Keep the rain out of the seam of an exoskeleton's battery and electronics case. The case is worn on the back and opened for service.

Its tray has a flat ledge all round, 5.7 mm wide from the outside to an upright lip. The thin edge of the shell comes down on this ledge and stops 2.2 mm above it; the only screws are two in each side of the case, so the closing force is small.

Seen from the back, with x from the middle and y up from the hip axis, the ledge's outer edge runs through (±80, −32), (±140, 125) and (±140, 285), with 7 mm corners.

100 a year. The seal must survive repeated opening and stay in place while the shell is off.

Four screws cannot squeeze solid rubber evenly round a seam more than a metre long, so the seal has to be soft. Closed-cell EPDM foam yields easily, does not soak up water, and stands weather.

I take 3 mm sheet. Closed to 2.2 mm it is squeezed by 27%, enough for the shell's thin edge to bed in and to take up some unevenness, without pushing the shell off its seat.

The ring is 5.5 mm wide, 0.1 mm short of the outside and of the lip, so that it drops in without buckling. It follows the ledge's outline in one piece: a strip would leave a butt joint, and that is where water would come in first. Cutting it whole from sheet wastes the middle, which matters little at this volume. A self-adhesive back keeps it on the tray when the shell comes off.

The model, in OpenSCAD:

```openscad
// Pack gasket. One ring of self-adhesive closed-cell EPDM: the shell's edge beds in it and keeps the rain out.

$fn = 96;

PACK_FRONT = [[80, -32], [140, 125], [140, 285]];
PACK_R = 7;
PACK_GASKET_T = 3;
PACK_LIP = [5.7, 7.3];

module symmetric(corners) {
    polygon(concat(
        corners,
        [for (i = [len(corners) - 1 : -1 : 0]) [-corners[i][0], corners[i][1]]]
    ));
}

// The seam's outline at a distance from the outside.
module pack_outline(inset) {
    r = max(PACK_R - inset, 1);
    offset(r = r) offset(delta = -inset - r) symmetric(PACK_FRONT);
}

// A ring along the seam, between two distances from the outside.
module pack_rim(outer, inner) {
    difference() {
        pack_outline(outer);
        pack_outline(inner);
    }
}

module pack_gasket_blank() {
    pack_rim(0.1, PACK_LIP[0] - 0.1);
}

linear_extrude(height = PACK_GASKET_T) pack_gasket_blank();
```
